A ride-on greenhouse cart carries its deck above a closed electronics body. This part stands in a corner of that body and takes deck load through the lid to the floor. Heights are from the floor's upper face.

- Below: a flat foot plate, top at 4 mm, with a 5.5 mm hole for a screw from underneath.
- Lid: 0.8 mm sheet, underside at 152.7 mm, with a 9 mm hole on the part's axis. It must be held at this height, and no dripping water may pass the hole.
- Above: a deck rail lies on the lid. Its underside has a 6 mm wide slot along its middle and, on the part's axis, a 9 mm counterbore, 6 mm deep, then a 5.5 mm hole for a screw from above. The deck is lowered on blind and must find its place.
- Load: 1,000 N down or 400 N up, with 60 N sideways at the lid.
- 80 a year.

The post has to carry, locate and seal on one axis, so I turn it from 16 mm bar in 6061-T6. Both ends are tapped M5, 18 mm deep, for the screws from below and above.

At the top a 12.5 mm neck, 1.2 mm high, ends in the shoulder that holds the lid at 152.7 mm. An O-ring of 1.5 mm cord lies round the neck and is squeezed by a fifth under the lid. The shoulder bears on about 37 mm² beside the rail's slot, so 1,000 N make 27 MPa. Above it an 8.2 mm pilot passes the lid and stands 5 mm into the rail's 9 mm counterbore. Its chamfered tip finds the hole when the deck comes down.

Between the ends I waist the post to 12 mm to save weight. At the waist's lower end the 60 N act 136 mm away, which gives 8.1 N m and, with the tapped hole inside, 50 MPa. The 1,000 N add 11 MPa, and the sum is far below yield.

The part in CadQuery (millimetres):

```python
"""Corner post."""

import cadquery as cq

SHEET = 1.5  # thickness of the body's floor
LEAD_IN = 0.5
RAIL = 20
FRAME_TOP = 252
FRAME_BOTTOM = FRAME_TOP - RAIL
LID_T = 0.8
LID_Z = FRAME_BOTTOM - LID_T
MEMBER_T = 15
MEMBER_Z = 62
TUB_Z = MEMBER_Z + MEMBER_T
FLOOR_Z = TUB_Z + SHEET
POST_D = 16
POST_L = LID_Z - FLOOR_Z
POST_TAP = 18
POST_FOOT_T = 4
POST_NECK_D = 12.5
POST_NECK = 1.2
PILOT_D = 8.2
PILOT_L = 5
POST_TOP, POST_WAIST_D, POST_END, POST_TAPER = POST_L + LID_T + PILOT_L, 12, 11, 6
POST_WAIST = [(POST_D / 2, POST_END), (POST_WAIST_D / 2, POST_END + POST_TAPER), (POST_WAIST_D / 2, POST_L - POST_END - POST_TAPER), (POST_D / 2, POST_L - POST_END)]  # radius, height
POST_HEAD = [(POST_D / 2, POST_L - POST_NECK), (POST_NECK_D / 2, POST_L - POST_NECK), (POST_NECK_D / 2, POST_L), (PILOT_D / 2, POST_L), (PILOT_D / 2, POST_TOP - 1), (PILOT_D / 2 - 1, POST_TOP)]
bottom = POST_FOOT_T

post = (
    cq.Workplane("XZ")
    .polyline([(0, bottom), (POST_D / 2 - LEAD_IN, bottom), (POST_D / 2, bottom + LEAD_IN), *POST_WAIST, *POST_HEAD, (0, POST_TOP)])
    .close()
    .revolve(360, (0, 0, 0), (0, 1, 0))
)
for end in (">Z", "<Z"):
    post = post.faces(end).workplane(origin=(0, 0, 0)).hole(5, POST_TAP)
    post = post.faces(end).workplane(origin=(0, 0, 0)).hole(4.2, POST_TAP + 2)

result = post
```
